- Holds the front bearings of a router spindle in its body, and can be taken out with them for service.
- Heights from the body's front face, plus toward the tool.
- Body: 65 mm outside, 48.5 mm bore; its water starts 20 mm below the face. Coil heads, 43 mm across, stand in the bore up to -22.
- Bearings: two of 32 mm outside with a spacer between, together 23 mm long, from -16.5 to 6.5. Outer rings are to be clamped.
- Shaft: a 19 mm collar reaches forward to -16.5, where the inner rings start.
- Nose cover: 48 mm across, screwed on at 8.5, with a spigot 31.9 mm across and 2.02 mm long that presses on the outer ring.
- Load on the bearings: 180 N sideways, 250 N rearward.
- Wood dust and damp outside. 3,000 a year.

The bearings' position decides the cutter's, so bore, shoulder, spigot and flange face must be true to each other. I turn the piece from a C45 slug and grind all four in one holding, with reliefs for the wheel. Nickel plating keeps rust off.

An 8.5 mm flange, 65 mm across, seats on the body. Below it a spigot 48.494 mm across centres the housing with 0.006 mm of play, so it slides out by hand. The slimmer 42 mm hub ends at -19, 3 mm clear of the coils.

The rearward thrust lands on a shoulder between 27.5 and 32 mm, which touches the outer ring alone. Behind it a thin wall closes to 0.3 mm round the shaft's collar.

Six counterbored M3 holes on a 27.8 mm radius hold the flange. Their head recesses start 24.7 mm from the axis, outside the nose cover, so the unit comes out without opening the bearings. Four tapped M3 holes take the cover.

The part in CadQuery (millimetres):

```python
"""Front housing. z = 0 is the hub's rear end, 19 mm behind the body's front face; z runs toward the tool."""

from math import cos, radians, sin, tan
import cadquery as cq

BODY_D = 65
FLANGE_H = 8.5
EDGE, LEAD_IN = 0.3, 0.5  # chamfers
SLIP = 0.006
RUN_OUT = 0.4
RUN_OUT_W = 1.2
PILOT_D = 48.5
FRONT_D = 32
INNER_LAND_D = 19
OUTER_LAND_D = 27.5
HUB_D = 42
HUB_H = 9
SPIGOT_H = 19
SHOULDER_H = 2.5
SHIELD_H = 1.5
LABYRINTH = 0.3
FLANGE_SCREWS, FLANGE_SCREW_R, FLANGE_SCREW_ANGLE = 6, 27.8, 30
NOSE_SCREWS, NOSE_SCREW_R, NOSE_SCREW_ANGLE = 4, 20, 45
M3_CLEAR, M3_HEAD_HOLE, M3_HEAD_DEPTH, M3_TAPPED, M3_DRILLED = 3.4, 6.2, 3.3, 8.5, 10.5
COARSE = {2: 0.4, 3: 0.5, 4: 0.7}


def polar(r, angle):
    return (r * cos(radians(angle)), r * sin(radians(angle)), 0)


def barrel(d, start, end):
    return cq.Workplane("XY", origin=(0, 0, start)).circle(d / 2).extrude(end - start)


def blind_hole(d, depth, drill, drilled, z):
    """A hole down from the height z, ending in the drill's point; a tapped one goes on at its core size."""
    return (
        cq.Workplane("XZ", origin=(0, 0, z))
        .polyline([
            (0, 0),
            (d / 2, 0),
            (d / 2, -depth),
            (drill / 2, -depth),
            (drill / 2, -drilled),
            (0, -drilled - drill / 2 / tan(radians(59))),
        ])
        .close()
        .revolve(360, (0, 0, 0), (0, 1, 0))
    )


FLANGE_HOLES = [polar(FLANGE_SCREW_R, FLANGE_SCREW_ANGLE + 360 / FLANGE_SCREWS * k) for k in range(FLANGE_SCREWS)]
NOSE_HOLES = [polar(NOSE_SCREW_R, NOSE_SCREW_ANGLE + 360 / NOSE_SCREWS * k) for k in range(NOSE_SCREWS)]

top = SPIGOT_H + FLANGE_H
hub = barrel(HUB_D, 0, HUB_H).faces("<Z").edges().chamfer(LEAD_IN)
pilot = barrel(PILOT_D - SLIP, HUB_H, SPIGOT_H - RUN_OUT_W).faces("<Z").edges().chamfer(LEAD_IN)
run_out = barrel(PILOT_D - RUN_OUT, SPIGOT_H - RUN_OUT_W, SPIGOT_H)
flange = barrel(BODY_D, SPIGOT_H, top).edges("%CIRCLE").chamfer(EDGE)

housing = (
    hub.union(pilot)
    .union(run_out)
    .union(flange)
    .cut(barrel(INNER_LAND_D + 2 * LABYRINTH, 0, top))
    .cut(barrel(OUTER_LAND_D, SHIELD_H, top))
    .cut(barrel(FRONT_D, SHOULDER_H, top))
    .cut(barrel(FRONT_D + RUN_OUT, SHOULDER_H, SHOULDER_H + RUN_OUT_W))
)
housing = housing.faces(">Z").edges(cq.selectors.RadiusNthSelector(0)).chamfer(EDGE)

housing = (
    housing.faces(">Z")
    .workplane(origin=(0, 0, top))
    .pushPoints(FLANGE_HOLES)
    .cboreHole(M3_CLEAR, M3_HEAD_HOLE, M3_HEAD_DEPTH, FLANGE_H)
)

nose_hole = blind_hole(3, M3_TAPPED, 3 - COARSE[3], M3_DRILLED, top)
for place in NOSE_HOLES:
    housing = housing.cut(nose_hole.translate(place))

result = housing
```
